Design the plate that carries the electronics of a small indoor robot. Measure from the middle of the axle, x across, y to the rear. The plate's underside is 37.5 mm above the axle; the tyres have a radius of 43.5 mm and inner faces at x = ±80.

It stands on four M3 posts at (±55, -34.5) and (±55, 82.5). On top go a controller, M3 at (-46.1, -14.5), (-18.1, -14.5) and (-51.2, 37.5), and a converter, M3 at (16.25 and 45.75, -15 and 45). Both stand on 9.5 mm round spacers. A toggle switch (M6 bush) and a start button (M7 bush) must be reachable at the rear corners, with a small key module near the toggle.

A pusher's disc turns about (5.5, -48.5), just below the plate; the parts on top of it reach into the plate's height and sweep a 16 mm radius. Sensor and servo leads come up from below near x = 7. Motor, encoder and battery leads come up behind y = 58, within 40 mm of the middle on either side. A hand may lean on the plate with 100 N. Quantity: 300 a year.

Soldered boards sit just above this plate, so an insulating sheet suits it: 5 mm rigid PVC, drilled and routed in one setting.

Forward of y = 38.5 the plate is 127 mm wide and stays inside the tyres. Behind that, two wings follow a 98 mm radius and carry the switches at (±60, 62), in 6.3 and 7.3 mm holes. Radial slots in the wings let the key module be placed. A front bay 89 mm wide, back to y = -24.5, leaves 24 mm behind the pusher's axis for its 16 mm sweep. A 9 mm wide window passes the leads. Another lies under the controller, with a round land left for its front spacer at x = -18.1. A rear bay, as wide as the front one, starts at y = 57 and passes the motor, encoder and battery leads.

With 100 N spread across the middle, between posts 117 mm apart, the moment is 2,925 N mm. About 82 mm of sheet remains there, so the stress is 8.6 MPa. But a leaning hand can also put the full load on the left rail alone. A window nearly as wide as the controller would leave a rail of 10 mm, and the load would give 70 MPa there, above PVC's yield of about 50. So the controller's window starts only at x = -35. The rail is 28.5 mm wide, and the same load gives 25 MPa, half the yield.

CAD program (FreeCAD, mm):

```python
"""Upper deck. x and y are measured from the middle of the axle; z = 0 is the plate's underside, 37.5 mm above the axle."""

import FreeCAD as App
import Part
from FreeCAD import Vector
from math import cos, radians, sin, sqrt

SHEET = 5
HOLE_D = 3.8
CUTTER_R = 1.6  # inside corners of windows
DECK_R = 98
DECK_Y = 24
DECK_SIDE = 63.5
WING_Y = 38.5
POST_X, POST_PITCH = 55, 117
FRONT_POST_Y, REAR_POST_Y = DECK_Y - POST_PITCH / 2, DECK_Y + POST_PITCH / 2
POSTS = [(side * POST_X, y) for y in (FRONT_POST_Y, REAR_POST_Y) for side in (-1, 1)]
SLOT_R0, SLOT_R1, SLOT_STEP = 79, 94, 6
REAR_CORNER_SLOT = 37
FIRST_WING_SLOT = 49
WING_SLOTS = [FIRST_WING_SLOT + k * SLOT_STEP for k in range(5)]
NOSE_Y, NOSE_R, BAY_X, BAY_Y, BAY_R = -43.5, 8, 44.5, -24.5, 4
REAR_BAY_Y = 57
UPPER_HOLES, UPPER_RIGHT_HOLES = [(55, -24.5), (55, 52.5), (64, 52.5), (55, 72.5), (48, 102)], [(55, 12.5), (55, 22.5)]
BOARD_WINDOW, CABLE_WINDOW = (-35, -2.5, -15, 31), (2.5, 11.5, -15, 44)  # x0, x1, y0, y1; the rail left of x = -35 bears a leaning hand
SPACER_D = 9.5
UNO_X, UNO_Y = -53.7, 51.5
UNO_HOLES = [(66.04, 7.62), (66.04, 35.56), (13.97, 2.54), (15.24, 50.8)]
UNO_SCREWS = [(UNO_X + y, UNO_Y - x) for x, y in UNO_HOLES[:3]]
CONVERTER_X = 31
CONVERTER_Y = 15
CONVERTER_HOLES = (29.5, 60)
CONVERTER_SCREWS = [(CONVERTER_X + i * CONVERTER_HOLES[0] / 2, CONVERTER_Y + j * CONVERTER_HOLES[1] / 2) for j in (-1, 1) for i in (-1, 1)]
SWITCH_X = 60
SWITCH_Y = 62
TOGGLE_D = 6
PUSH_D = 7
BUSH_PLAY = 0.3


def both_sides(points):
    return [(side * x, y) for x, y in points for side in (-1, 1)]


def on_deck(radius, angle):
    """A place on a deck, by its angle from straight ahead."""
    return radius * sin(radians(angle)), DECK_Y - radius * cos(radians(angle))


def corners(shape, points):
    return [e for e in shape.Edges
            if any(abs(e.CenterOfMass.x - x) + abs(e.CenterOfMass.y - y) < 0.01 for x, y in points)]


def patch(x0, x1, y0, y1):
    return Part.makeBox(x1 - x0, y1 - y0, SHEET, Vector(x0, y0, 0))


def hole(x, y, d):
    return Part.makeCylinder(d / 2, SHEET, Vector(x, y, 0))


def window(x0, x1, y0, y1):
    box = patch(x0, x1, y0, y1)
    return box.makeFillet(CUTTER_R, corners(box, [(x, y) for x in (x0, x1) for y in (y0, y1)]))


def rim_slots(angles):
    return sorted({side * a % 360 for a in angles for side in (-1, 1)})


UPPER_SLOTS = rim_slots([180 - a for a in (REAR_CORNER_SLOT, *WING_SLOTS)])
UPPER_DRILLED = POSTS + both_sides(UPPER_HOLES) + UPPER_RIGHT_HOLES + UNO_SCREWS + CONVERTER_SCREWS


def rim_slot(angle):
    inner = Vector(*on_deck(SLOT_R0, angle), 0)
    outer = Vector(*on_deck(SLOT_R1, angle), 0)
    along = (outer - inner) * (HOLE_D / 2 / (SLOT_R1 - SLOT_R0))
    across = Vector(-along.y, along.x, 0)
    outline = Part.Wire([
        Part.LineSegment(inner - across, outer - across).toShape(),
        Part.Arc(outer - across, outer + along, outer + across).toShape(),
        Part.LineSegment(outer + across, inner + across).toShape(),
        Part.Arc(inner + across, inner - along, inner - across).toShape(),
    ])
    return Part.Face(outline).extrude(Vector(0, 0, SHEET))


deck = Part.makeCylinder(DECK_R, SHEET, Vector(0, DECK_Y, 0))
deck = deck.cut(patch(-2 * DECK_R, 2 * DECK_R, -DECK_R, WING_Y))
deck = deck.fuse(patch(-DECK_SIDE, DECK_SIDE, NOSE_Y, WING_Y)).removeSplitter()
deck = deck.cut(patch(-BAY_X, BAY_X, -DECK_R, BAY_Y))
deck = deck.cut(patch(-BAY_X, BAY_X, REAR_BAY_Y, 2 * DECK_R)).removeSplitter()
deck = deck.makeFillet(NOSE_R, corners(deck, both_sides([(DECK_SIDE, NOSE_Y)])))
deck = deck.makeFillet(BAY_R, corners(deck, both_sides([(BAY_X, BAY_Y), (BAY_X, REAR_BAY_Y), (DECK_SIDE, WING_Y)])))
tip_y = DECK_Y + sqrt(DECK_R**2 - BAY_X**2)
deck = deck.makeFillet(BAY_R / 2, corners(deck, both_sides([(BAY_X, tip_y)])))

board_window = window(*BOARD_WINDOW).cut(hole(*UNO_SCREWS[1], SPACER_D - 1)).removeSplitter()
cuts = [board_window, window(*CABLE_WINDOW)]
cuts += [rim_slot(a) for a in UPPER_SLOTS]
cuts += [hole(x, y, HOLE_D) for x, y in UPPER_DRILLED]
cuts += [hole(x, SWITCH_Y, d + BUSH_PLAY) for x, d in ((SWITCH_X, TOGGLE_D), (-SWITCH_X, PUSH_D))]

result = deck.cut(cuts).removeSplitter()
Part.show(result)
```
